- Job: close the back of a robot's round base, and come off quickly, because the battery leaves that way.
- Datum: robot's centre on the floor; x right, y rearward, z up.
- Meets the front cover at y = 45. That cover's outline: radius 242 at z = 57, leaning in 1.5° up to z = 197, then rounded to a flat roof at z = 211.
- M4 threads behind the wall, on lugs from the front cover, at (±234, 58), z = 90 and 160.
- The neck's foot lies on the roof as far as y = 74 and stays in place. The neck is 276 × 262 mm, centred at y = 3.
- Service panel with charging contacts and main switch: 130 × 56 mm, centred at the back at z = 140, fitted from inside.
- Backs on to a dock at 0.15 m/s with 50 kg behind it.
- Wiped daily; 300 a year.

A technician should free this cover with one tool and draw it straight back. So nothing holds its roof from above: the roof slides out from under the neck's foot, and only four screws at the side seams hold the skirt. They go through 4.5 mm holes into the lugs.

The outline has to continue the front cover, so I use the same 3 mm ABS, vacuum formed in a hollow tool, routed, drilled and painted. The front edge lies at y = 45.5, which leaves a 1 mm seam. The roof is cut away for the neck as far back as y = 126. That cut is open toward the front, so the skirt clears the neck's cables and spacers on its way out.

The panel's opening is 130 × 56 mm with 10 mm corners. Docking brings only 0.5 × 50 × 0.15² = 0.56 J, so the wall gets no ribs.

The part in CadQuery (millimetres):

```python
"""Rear skirt."""

from math import cos, radians, sin, tan
import cadquery as cq

WALL = 3                                # all formed covers
SEAM = 1
DRAFT = 1.5                             # the lean of formed walls
SKIRT_Z, SKIRT_R, SKIRT_KNEE, SKIRT_TOP, SKIRT_TOP_R = 57, 242, 197, 211, 226
SKIRT_SEAM_Y, SKIRT_SCREW_AT, SKIRT_SCREW_Z = 45, 104, (90, 160)    # the rear part comes off for service
NECK_W, NECK_D, NECK_R, NECK_Y = 276, 262, 50, 3
PANEL_Z = 140
PANEL_W = 130
PANEL_H = 56


def lean(height, draft=DRAFT):
    """How far a formed wall draws in over a height."""
    return height * tan(radians(draft))


def skirt_body(inset, z0):
    knee = SKIRT_R - lean(SKIRT_KNEE - SKIRT_Z)
    return (
        cq.Workplane("XZ")
        .polyline([
            (0, z0),
            (SKIRT_R + lean(SKIRT_Z - z0) - inset, z0),
            (knee - inset, SKIRT_KNEE - inset / 3),
            (SKIRT_TOP_R - inset / 2, SKIRT_TOP - inset),
            (0, SKIRT_TOP - inset),
        ])
        .close()
        .revolve(360, (0, 0, 0), (0, 1, 0))
        .edges("%CIRCLE and (not <Z)")
        .fillet(8 - inset)
    )


def panel_opening():
    return (
        cq.Workplane("XZ", origin=(0, 215, PANEL_Z))
        .rect(PANEL_W, PANEL_H)
        .extrude(-80)
        .edges("|Y")
        .fillet(10)
    )


def neck_opening():
    return (
        cq.Workplane("XY", origin=(0, NECK_Y, SKIRT_TOP - WALL - 1))
        .rect(NECK_W - 16, NECK_D - 16)
        .extrude(80)
        .edges("|Z")
        .fillet(NECK_R - 8)
    )


def screw_hole(azimuth, z):
    """A screw hole square to the leaning wall, at an azimuth (0 is ahead, 90 is +x)."""
    a, d = radians(azimuth), radians(DRAFT)
    r = SKIRT_R - lean(z - SKIRT_Z)
    plane = cq.Plane(
        origin=(r * sin(a), -r * cos(a), z),
        xDir=(cos(a), sin(a), 0),
        normal=(sin(a) * cos(d), -cos(a) * cos(d), sin(d)),
    )
    return cq.Workplane(plane).circle(4.5 / 2).extrude(-2 * WALL)


# The rear part slides out from under the neck's foot once the four screws at the seam are out.
skirt = (
    skirt_body(0, SKIRT_Z)
    .cut(skirt_body(WALL, SKIRT_Z - 1))
    .cut(neck_opening())
    .cut(panel_opening())
)
for z in SKIRT_SCREW_Z:
    for side in (1, -1):
        skirt = skirt.cut(screw_hole(side * SKIRT_SCREW_AT, z))

rear = (
    cq.Workplane("XY", origin=(0, SKIRT_SEAM_Y + SEAM / 2, 0))
    .box(3 * SKIRT_R, 2 * SKIRT_R, 2 * SKIRT_TOP, centered=(True, False, False))
)

result = skirt.intersect(rear)
```
